Two parallel square bars slide in and out of a housing. This loose part lies between them and must stop either bar from going in until the other is out. It works in any position of the unit, without springs or air.

Datum: the midpoint between the bars, on the centreline of the cross slot.

- Bar flanks: 4.85 mm to each side, 42CrMo4 steel with electroless nickel.
- Each bar's rear edges are ramped at 30° to its length, 1.2 mm deep. With the bar out, the ramp starts 2.7 mm in front of the centreline.
- Slot: 5.1 mm wide along the bars and 6.1 mm high, greased, open to both bars.
- A blocked bar pulls with up to 81 N.
- It must still let go when the grease has dried out.
- 5 million strokes; 1,000 units a year, one in each.

The flanks are 9.7 mm apart. A pin 10.7 mm long always stands in the path of at least one bar, by 1.0 mm once the other is in, and that is the whole lock.

Its ends are ramped at 30° like the bars, so they meet face to face. Such a ramp moves the pin against slot friction while 30° plus twice the friction angle stays below 90°. That allows a coefficient of up to 0.57; the friction with dried grease has to be tested against it.

The body is 5.0 by 6.0 mm. The 6.0 mm side will not enter the 5.1 mm slot, so the pin can't go in turned. Between the ramps 1.5 mm of tip remains, with 0.5 mm blends.

Without friction, 81 N of pull presses the tip on the other bar with 81 / tan 30° = 140 N. On 7.6 mm² of flat that is 18 MPa. O1 tool steel, milled, hardened through, ground and polished, suits this sliding contact. The nickel on the bars is thin and softer than the pin; whether it lasts 5 million strokes has to be tested.

The model, in CadQuery:

```python
"""Interlock pin. Along Y, about its middle."""

from math import radians, tan
import cadquery as cq

ROD_PITCH = 18.9
SHANK = 9.2
CAM_ANGLE = 30
CAM_SLOPE = tan(radians(CAM_ANGLE))
PIN_W = 5.0
PIN_H = 6.0
PIN_L = 10.7
PIN_BLEND = 0.5  # between ramp and tip
LOCK_DEPTH = PIN_L - (ROD_PITCH - SHANK)
PIN_TIP = PIN_W - 2 * LOCK_DEPTH / CAM_SLOPE

plan = [
    (PIN_TIP / 2, -PIN_L / 2),
    (PIN_W / 2, LOCK_DEPTH - PIN_L / 2),
    (PIN_W / 2, PIN_L / 2 - LOCK_DEPTH),
    (PIN_TIP / 2, PIN_L / 2),
    (-PIN_TIP / 2, PIN_L / 2),
    (-PIN_W / 2, PIN_L / 2 - LOCK_DEPTH),
    (-PIN_W / 2, LOCK_DEPTH - PIN_L / 2),
    (-PIN_TIP / 2, -PIN_L / 2),
]

pin = (
    cq.Workplane("XY")
    .polyline(plan)
    .close()
    .extrude(PIN_H / 2, both=True)
    .edges("|Z and (>Y or <Y)")
    .fillet(PIN_BLEND)
)

result = pin
```
